Customers screw a steel 1/4-18 NPT male fitting into the front of our air-driven pump, and change it several times in the pump's life. The pump body there is glass-filled polypropylene, which would not keep a good thread. Design the part that gives the fitting a lasting one.

Datum: the front face of the body's round boss, on the port's axis. The boss is 27 mm across at that face and widens by 1° a side going back. The body's air cavity begins 16 mm behind the face, and a 20 mm bore in the body will open it up to your part. Air must pass straight through. The fitting needs at least 9 mm of thread.

Air reaches 8.2 bar. Allow 20 N m from the spanner. Surroundings are damp, with splashes of dilute chemicals. We need 6,000 a year.

The thread has to outlast the plastic round it, so this is a turned ring of stainless 303, which machines freely and does not rust. The body is moulded round it.

It is 14 mm long and 15.9 mm across, with a 19 mm collar from 4 to 12 mm behind the face. Plastic closes over both ends of the collar and holds it axially: air pushes out with only 0.82 × π/4 × 15.9² = 163 N. The collar's rim has a straight knurl against turning: were it smooth, only friction would resist the spanner's 20 N m. The knurl's 60 teeth, of 1 mm pitch and 0.5 mm deep, run along the rim's full 8 mm, 19 mm across their crests. At 20 N m the plastic round the knurl then sees 20,000 / 9.5 / (π × 19 × 8) = 4.4 MPa in shear. At least 4 mm of plastic is left round the collar.

The taper thread runs 10 mm deep from a small countersink. Its 11.7 mm core is 0.3 mm over the standard's crests at the mouth, so the thread is a little shallow. It needs a plug gauge check and sealing tape.

CAD program (FreeCAD, mm):

```python
"""Air inlet insert."""

import math

import FreeCAD as App
import Part
from FreeCAD import Vector

NPT_1_4 = (13.5, 1.411)
NPT_SINK = 0.4
INSERT_D, INSERT_COLLAR, INSERT_STEPS, INSERT_L, INSERT_DRILL, INSERT_THREAD = 15.9, 19, (4, 12), 14, 11.7, 10
KNURL_TEETH, KNURL_DEPTH = 60, 0.5

front, back = INSERT_STEPS
# The collar's rim has a straight knurl, which keeps the insert from turning in the plastic.
rim = []
for k in range(2 * KNURL_TEETH):
    r = INSERT_COLLAR / 2 - KNURL_DEPTH * (k % 2)
    a = math.pi * k / KNURL_TEETH
    rim.append(Vector(r * math.cos(a), r * math.sin(a), front))
collar = Part.Face(Part.makePolygon(rim + [rim[0]])).extrude(Vector(0, 0, back - front))
body = Part.makeCylinder(INSERT_D / 2, INSERT_L).fuse(collar)
body = body.cut(Part.makeCylinder(INSERT_DRILL / 2, INSERT_L))

# The room of a tapped port with its countersink, from z = 0.
port_r = NPT_1_4[0] / 2
body = body.cut(Part.makeCylinder(port_r, INSERT_THREAD))
body = body.cut(Part.makeCone(port_r + NPT_SINK, port_r, NPT_SINK))

result = body.removeSplitter()
Part.show(result)
```
